Where a prosthetic arm meets its wearer's socket, spring pins press on gilded contacts that stand 1 mm high on a round circuit board. They carry 22.2 V and up to 8 A. Measured from the board's centre, two supply bars of 27 × 5.5 mm lie 5.8 mm to either side, with small signal pads between them. This part frames the contacts and keeps metal objects off them. The metal ring around it comes in to a radius of 23.7 mm and stands 3.3 mm above the board. Ten pieces a year are needed, for dry indoor use.

A flat plate with a window does this for whatever lies right across it; against smaller things the contacts need a lid as well. It is milled from phenolic laminate, which insulates, stays flat and needs no mould for ten pieces.

The plate is 1.5 mm thick, so it stands 0.5 mm above the contacts. A flat tool that lies right across the window then rests on laminate and not on both supply bars. The plate also stays well below the metal ring.

The plate alone does not stop smaller things. The supply bars are only 6.1 mm apart, so a small coin, a screw or the tip of a tool can drop into the window and short them. Whenever the socket is off, a lid must therefore close the metal ring. A rubber plug would have only 1.8 mm of the ring to hold by above the plate, so the lid is screwed on. It is a disc of the same 1.5 mm laminate, 66 mm across, which lies on the ring's face. Two M4 × 10 screws hold it, in two opposite ones of the six threads for the socket, on a circle of 56.6 mm. The model has only the plate and still lacks this lid. The ring's designer is asked for one such lid with each arm, and no plate goes into use without it. The arm is switched off before the socket or the lid is taken off, and stays off until the other is in place.

The window is 29 × 19 mm. The contacts fill 27 × 17.1 mm, which leaves about 1 mm all round; the plate drops over them after soldering and is bonded to the board. The window's corners have a radius of 1.1 mm, which a small cutter can reach.

Outside, the plate is a disc of 39 mm with two squared corners on one side. They reach 22.4 mm from the centre and clear the metal ring by at least 1.3 mm.

CAD program (build123d, mm):

```python
"""Contact insulator."""

from functools import cache
from build123d import *

CONTACT_FIELD = (29, 19)
CUT = Mode.SUBTRACT


def outline(plane, points):
    """A closed sketch through points (u, v), or (u, v, corner radius)."""
    with BuildSketch(mode=Mode.PRIVATE) as sketch:
        with BuildLine():
            Polyline([p[:2] for p in points], close=True)
        make_face()
        for p in points:
            if len(p) > 2:
                fillet(sketch.vertices().sort_by_distance((*p[:2], 0))[0], p[2])
    face = sketch.sketch.face()
    return plane * (face if face.normal_at().Z > 0 else -face)


def panel(plane, u0, u1, v0, v1, r=0):
    return outline(plane, [(u, v, r)[:3 if r else 2] for u, v in ((u0, v0), (u1, v0), (u1, v1), (u0, v1))])


@cache
def make_contact_insulator():
    with BuildPart() as plate:
        with BuildSketch():
            Circle(19.5)
            add(panel(Plane.XY, -17, 0, -15.5, 15.5, 1.5))
            RectangleRounded(*CONTACT_FIELD, 1.1, mode=CUT)
        extrude(amount=1.5)
    return plate.part


result = make_contact_insulator()
```
